Just above the cutting rotor of a laboratory homogenizer, a bearing has to keep the rotor from touching the slotted tube around it. Heights are from the tube's open lower end.

- The tube has a 9.8 mm seat from 17.8 to 26.8 mm. It is reached from below through a 10 mm bore, and above it the tube narrows to 9 mm.
- The shaft is 5.98 mm with a 4 mm stud at its end. It comes down blind from above.
- The rotor is 9.5 mm across and fills 0.8 to 17.3 mm. Its radial gap to the tube is 0.25 mm.
- The shaft's other bearing is centred 95 mm higher and has at most 0.06 mm of radial play.
- It runs at up to 35,000 rpm for two minutes, always in the sample. Liquid enters by holes centred at 30.5 mm.
- No lubricant may be used.
- It must bear ethanol and steam at 121 °C.
- Hand tools must be enough to renew it.
- Volume: 5,000 a year.

A ball bearing here would put grease in the sample, so this is a plain PTFE bush, turned from rod. PTFE needs no lubricant and withstands ethanol and steam. The sample that comes in above the bush carries off heat. Its life at a rubbing speed of 11 m/s is to be tested.

The outside is 9.86 mm, a press fit of 0.06 mm in the seat. The bush is 9 mm long, fills the seat and stops against the step above. Both ends are chamfered outside.

The bore is 6.25 mm before pressing, which then closes it somewhat. Even with the full 0.27 mm of play here and 0.12 mm at the upper bearing, the rotor's lower end could move only 0.135 + (0.135 + 0.06) × 21.5/95 = 0.18 mm sideways. The gap is 0.25 mm, so some wear can follow before metal touches metal.

The press fit alone does not stay fast through steam. Heated by 100 °C, PTFE outgrows the steel seat by a further 9.8 × 100 × (0.00012 - 0.000016) = 0.10 mm. It creeps under that squeeze, and once cool it can be 0.10 mm loose in the seat. A 6.1 mm bore would then be down to about 5.92 mm and grip the shaft. The 6.25 mm bore comes down to about 6.07 mm; with the looseness in the seat that makes 0.19 mm of play, less than the 0.27 mm reckoned with above.

A stainless M2 set screw 2.5 mm long therefore holds the bush. The tube's designer is asked for a tapped M2 hole through one wall of the 13 mm tube at 22.3 mm, deburred inside. The bush is pressed in with its own hole, 2.4 mm wide and 1.2 mm deep, facing that one. Set flush, the screw reaches about 0.9 mm into the bush, and a punch mark locks it. To renew the bush, the mark is scraped away and the screw turned out with a hexagon key.

The upper end opens in a cone to 8 mm. It catches the shaft's 4 mm stud when that arrives up to 2 mm off centre.

CAD program (FreeCAD, mm):

```python
"""Bush. z = 0 is its lower end, 17.8 mm above the tube's lower end."""

import math
import FreeCAD as App
import Part
from FreeCAD import Vector

TAN30 = math.tan(math.radians(30))
BUSH_D = 9.86
BUSH_BORE = 6.25  # still clears the shaft when steam has shrunk the bush
BUSH_L = 9
BUSH = [(BUSH_D - 0.4, 0), (BUSH_D, 0.5), (BUSH_D, BUSH_L - 0.5), (BUSH_D - 0.4, BUSH_L)]
BUSH_MOUTH = 8
SCREW_HOLE, SCREW_DEEP = 2.4, 1.2  # for the end of the M2 set screw in the tube's wall


def led_in(d, mouth, z):
    """The end of a bore that opens at z in a 60 degree cone."""
    return [(d, z - (mouth - d) / 2 / TAN30), (mouth, z)]


outside = BUSH
inside = [(BUSH_BORE, 0), *led_in(BUSH_BORE, BUSH_MOUTH, BUSH_L)]

points = [Vector(d / 2, 0, z) for d, z in outside + inside[::-1]]
profile = Part.Face(Part.makePolygon(points + points[:1]))
piece = profile.revolve(Vector(0, 0, 0), Vector(0, 0, 1), 360)
piece = piece.cut(Part.makeCylinder(SCREW_HOLE / 2, SCREW_DEEP + 1, Vector(0, BUSH_D / 2 - SCREW_DEEP, BUSH_L / 2), Vector(0, 1, 0)))

result = piece
Part.show(result)
```
